- A hollow post, 30 mm in diameter with a 2 mm wall, drives two air rings round with a turning column. This part fixes it to the column's head plate.
- Datum: the post's axis, on the plate. The column's turning axis is 126 mm away in x.
- The plate has M6 threads at y = ±30 mm.
- The plate ends 15 mm outside the datum; a brake body stands 21 mm inside it.
- Seal friction pushes the post along y with up to 160 N, about 170 mm up. A stay holds the post at 104 mm.
- The post must drain when it is washed for painting.
- One per product, 30 a year.

The push runs along y, and so do the two threads, so the foot is a narrow strip laid in that direction: 30 × 84 mm, laser-cut from 6 mm S235 and welded under the post.

With the stay at 104 mm, the foot has to react only 160 × 66 / 104 = about 100 N. Two M6 screws, 60 mm apart, hold that easily. The 6.6 mm holes let the post shift a little until the stay and the rings line up, before the screws are tightened.

A width of 30 mm matches the post and ends level with the plate's edge, with 6 mm left to the brake. In length the screw heads stand clear of the post, which reaches only 15 mm from the middle.

The 8 mm hole under the post lets wash water out. Once mounted, the head plate covers it. The corners are rounded at 5 mm.

The part in build123d (millimetres):

```python
"""Post foot."""

import math
from build123d import *

POST_X = -126
POST_FOOT = (30, 84, 6)
POST_SCREW_Y = 30
CLEAR = {4: 4.5, 5: 5.5, 6: 6.6, 8: 9, 10: 11, 12: 13.5, 16: 17.5, 20: 22}
DRILL_POINT = 118
Z = Vector(0, 0, 1)
DOWN = (Align.CENTER, Align.CENTER, Align.MAX)


def outline(points):
    """A sketch through corners (u, v), or (u, v, radius) where one is rounded."""
    ends, edges = [], []
    for before, corner, after in zip([points[-1], *points], points, [*points[1:], points[0]]):
        p = Vector(*corner[:2])
        a, b = (Vector(*before[:2]) - p).normalized(), (Vector(*after[:2]) - p).normalized()
        radius, half = (corner[2] if len(corner) > 2 else 0), math.radians(a.get_angle(b)) / 2
        ends.append((p + a * radius / math.tan(half), p + b * radius / math.tan(half)))
        if radius:
            edges.append(Edge.make_three_point_arc(ends[-1][0], p + (a + b).normalized() * (radius / math.sin(half) - radius), ends[-1][1]))
    edges += [Edge.make_line(a[1], b[0]) for a, b in zip(ends, [*ends[1:], ends[0]]) if (a[1] - b[0]).length > 1e-6]
    return Face(Wire.combine(edges)[0])


def frame(u0, u1, v0, v1, radius=0):
    return outline([(u0, v0, radius), (u1, v0, radius), (u1, v1, radius), (u0, v1, radius)])


def along_z(sketch, z0, z1, mode=Mode.ADD):
    """Extrudes a sketch in (x, y) from z0 to z1."""
    extrude(Plane.XY.offset(z0) * sketch, z1 - z0, dir=Z, mode=mode)


def aim(point, way):
    """A place at a point, with -z along way."""
    return Plane(point, z_dir=-Vector(way)).location


def stub(points, way, d, length, mode=Mode.ADD):
    with Locations(*[aim(p, way) for p in points]):
        Cylinder(d / 2, length, align=DOWN, mode=mode)


def drill(points, way, d, depth, blind=False):
    stub(points, way, d, depth, Mode.SUBTRACT)
    if blind:
        with Locations(*[aim(Vector(p) + way * depth, way) for p in points]):
            Cone(0, d / 2, d / 2 / math.tan(math.radians(DRILL_POINT / 2)), align=DOWN, mode=Mode.SUBTRACT)


POST_SCREWS = [(POST_X, -POST_SCREW_Y), (POST_X, POST_SCREW_Y)]

w, length, t = POST_FOOT
with BuildPart() as foot:
    along_z(frame(-w / 2, w / 2, -length / 2, length / 2, 5), 0, t)
    drill([(0, 0, 0)], Z, 8, t)  # vents the post
    drill([(0, y, 0) for _, y in POST_SCREWS], Z, CLEAR[6], t)

result = foot.part
```
